Each end of a magnet rotor needs a part that closes the stack, gives the balancer somewhere to add weight and raises the inertia. The rotor has about 12.8 kg cm2 without the pair and must end between 13.5 and 16.

Datum: the core's end face. The shaft's seat is 28.06 in diameter before a straight knurl is raised on it, and the part is pressed along it, over the knurl. Both rings go on from the rear: the front one stops against a collar of 33, then come the core and the rear one. The core is 70 across with 4 mm magnets round it, and a band brings the rotor to 78.6; it turns in an 80 bore. Five 5 mm holes pass through the core at radius 22. A fixed plate stands 4.5 mm from the core's front face. The part must not lead flux round the magnets' ends. Speed is up to 3,000 rpm. Blanking presses go to 100 t. Total 24,000 a year, two to a motor.

Inertia is wanted and length is scarce, so the material should be dense and non-magnetic. Half-hard brass is both. At 76 outside and 3 mm thick one ring has about 0.78 kg cm2, and the pair brings the rotor to about 14.4.

The outside covers most of the magnets' ends and stays inside the band. Three millimetres leave 1.5 to the fixed plate in front.

Eight 6 mm holes at radius 28 take balancing putty. They lie outside the core's own holes, so the core closes each one and makes it a pocket.

Outline, bore and holes are blanked together: 478 mm of cut in 3 mm brass takes about 59 t with a fifth in hand. The bore is then turned to 28 for its press fit, with a 0.5 chamfer on one side to start it on the shaft.

The part in CadQuery (millimetres):

```python
"""Balance ring."""

import cadquery as cq

LEAD_IN = 0.5
CORE_BORE = 28
RING_D, RING_T, RING_HOLE_D = 76, 3, 6


def make_balance_ring():
    """Half-hard brass: it carries no flux past the magnets' ends, and its weight makes up the rotor's rated inertia.

    The front ring has its z = 0 face on the core; the rear ring has its chamfered face there, as both chamfers lead from the rear.
    """
    return (
        cq.Workplane("XY")
        .circle(RING_D / 2)
        .circle(CORE_BORE / 2)
        .extrude(RING_T)
        .faces(">Z")
        .edges("%CIRCLE")
        .edges(cq.selectors.RadiusNthSelector(0))
        .chamfer(LEAD_IN)
        .copyWorkplane(cq.Workplane("XY"))
        .polarArray(28, 22.5, 360, 8)  # for balancing putty
        .circle(RING_HOLE_D / 2)
        .cutThruAll()
    )


result = make_balance_ring()
```
